On a robot's mast the camera housing tilts between two cheeks. On one side its servo locates it. On the other it would be free to shift sideways and rub on the cheek, and I want a part that stops this.

The gap there is 9.0 mm between the two flat aluminium faces. A fixed 8 mm steel pin crosses it and carries the housing. The cheek's rounded end stops 18 mm above the pin's axis, so stay inside that.

The housing weighs about 1.1 kg with its camera and lamp. It swings 90 degrees either way at 36 degrees a second, and the robot jolts over kerbs. Nobody will oil it, and it gets wet. 100 a year.

No oil, water and two aluminium faces point to acetal, which slides dry and hardly swells. A plain ring on the pin does the job.

It is 8.7 mm long in the 9.0 mm gap. The 0.3 mm left over keeps the tilt free and is all the housing can shift. The 8.2 mm bore is loose on the pin, because the pin already carries the weight.

At 24 mm across, the ring has about 370 mm² of face. A sideways jolt of 3 g on 1.1 kg is 32 N, or 0.09 MPa, so wear should be slow. It also stays well inside the cheek's rounded end.

It is turned from bar and parted off, with small chamfers on its edges.

CAD program (CadQuery, mm):

```python
"""Tilt spacer."""

import cadquery as cq

TUBE = 70
YOKE_W = 88

DISC_D = 24
TILT_GAP = (YOKE_W - TUBE) / 2 - 0.3

spacer = (
    cq.Workplane("XY")
    .circle(DISC_D / 2)
    .circle(8.2 / 2)
    .extrude(TILT_GAP)
    .edges("%CIRCLE")
    .chamfer(0.3)
)

result = spacer
```
